Inside a screwdriver's body, loose 48 V motor leads run close above the encoder's circuit board. Cover the board's top so that they can't touch it.

From the board's top face and centre:
- The board is round, 36 mm, with a flat at y = 12.5. Leads pass outside that flat, so stay within the outline.
- Two M2 x 16 screws at x = ±14.5 clamp the board to parts 7.6 mm thick in all, board included. They need 2.5 mm of thread beyond that, and may clamp more.
- A socket 14 x 3 mm, 4.3 high, stands at (0, -1.5). Its plug goes in from above with the cover on.
- A side-entry socket, 2.9 high, at (3.5, 6.5) sends five wires out over the flat, 4.6 mm wide together.
- The next plug above leaves 7.2 mm, and hangs clear of the two screws.

The board runs at up to about 70 °C. 1,500 a year, insulating, and quick to fit.

An insulating cap with thin walls, bosses and openings, 1,500 times a year, suits a simple two-plate injection mould. PBT with 30 % glass stands 70 °C and stays stiff under the screw heads.

Everything opens along one pull, so the mould needs no slides. The plug's window, 15 x 4 mm, goes straight through the roof. The wires leave through a notch in the flat side that is open at the rim, 6 mm wide there and 3.5 mm high. Walls have 1 degree of draft, and the screw holes taper too.

The height is 5.5 mm: 4.3 mm for the tall socket and a 1.2 mm roof. That leaves the screws 16 - 7.6 - 5.5 = 2.9 mm of thread, so the two that hold the board hold the cover as well.

They pass through 5 mm bosses joined to the side wall, which carry the clamping force straight to the board. The side walls are 1.2 mm as well, and the roof's inner edge is rounded by 0.5 mm.

The model, in CadQuery:

```python
"""Encoder cover."""

import math
import cadquery as cq

EDGE = 0.3  # margin for picking the corners at the side wall
CLEAR = {2: 2.4, 2.5: 2.9, 3: 3.4}  # ISO 273 medium
ENCODER_D = 36
ENCODER_FLAT = 12.5
ENCODER_SCREW = 2
ENCODER_SCREW_X = 14.5
HOOD_H, HOOD_WALL, HOOD_BOSS_D, HOOD_DRAFT, HOOD_R = 5.5, 1.2, 5, 1, 0.5
HALL_X = 3.5
LEAD_SOCKET = (14, 3, 4.3)
LEAD_SOCKET_Y = -1.5


def around(d, count, start=0):
    """Points on a pitch circle."""
    return [(d / 2 * math.cos(a), d / 2 * math.sin(a)) for a in (math.radians(start + 360 * k / count) for k in range(count))]


def encoder_outline(inset=0):
    """Round, with a flat that the motor's leads pass."""
    r, flat = ENCODER_D / 2 - inset, ENCODER_FLAT - inset
    x = math.sqrt(r**2 - flat**2)
    return cq.Sketch().arc((-x, flat), (0, -r), (x, flat)).close().assemble()


ENCODER_SCREWS = around(2 * ENCODER_SCREW_X, 2)

room, lean = HOOD_H - HOOD_WALL, math.tan(math.radians(HOOD_DRAFT))
inside = (
    encoder_outline(HOOD_WALL)
    .reset()
    .push([(side * (ENCODER_SCREW_X + HOOD_BOSS_D / 2), 0) for side in (-1, 1)])  # bosses, joined to the wall
    .slot(HOOD_BOSS_D, HOOD_BOSS_D, mode="s")
    .reset()
    .vertices()
    .filter(lambda v: math.hypot(v.X, v.Y) > ENCODER_D / 2 - HOOD_WALL - EDGE)
    .fillet(2 * HOOD_R)
    .reset()
)
hollow = (
    cq.Workplane("XY")
    .placeSketch(inside)
    .extrude(room, taper=HOOD_DRAFT)
    .faces(">Z")
    .edges()
    .fillet(HOOD_R)
)
screw_holes = (
    cq.Workplane("XY")
    .pushPoints(ENCODER_SCREWS)
    .circle(CLEAR[ENCODER_SCREW] / 2 + HOOD_H * lean)
    .extrude(HOOD_H, taper=HOOD_DRAFT)
)
# window for the encoder's plug
window = (
    cq.Workplane("XY", origin=(0, LEAD_SOCKET_Y, room))
    .box(LEAD_SOCKET[0] + 1, LEAD_SOCKET[1] + 1, HOOD_WALL, centered=(True, True, False))
)
# notch for the five wires
notch = (
    cq.Workplane("XZ", origin=(HALL_X, ENCODER_FLAT, 0))
    .placeSketch(cq.Sketch().push([(0, 3.5 / 2)]).trapezoid(6, 3.5, 85).reset())
    .extrude(2 * HOOD_WALL, both=True)
)
cover = (
    cq.Workplane("XY")
    .placeSketch(encoder_outline())
    .extrude(HOOD_H, taper=HOOD_DRAFT)
    .cut(hollow)
    .cut(screw_holes)
    .cut(window)
    .cut(notch)
)

result = cover
```
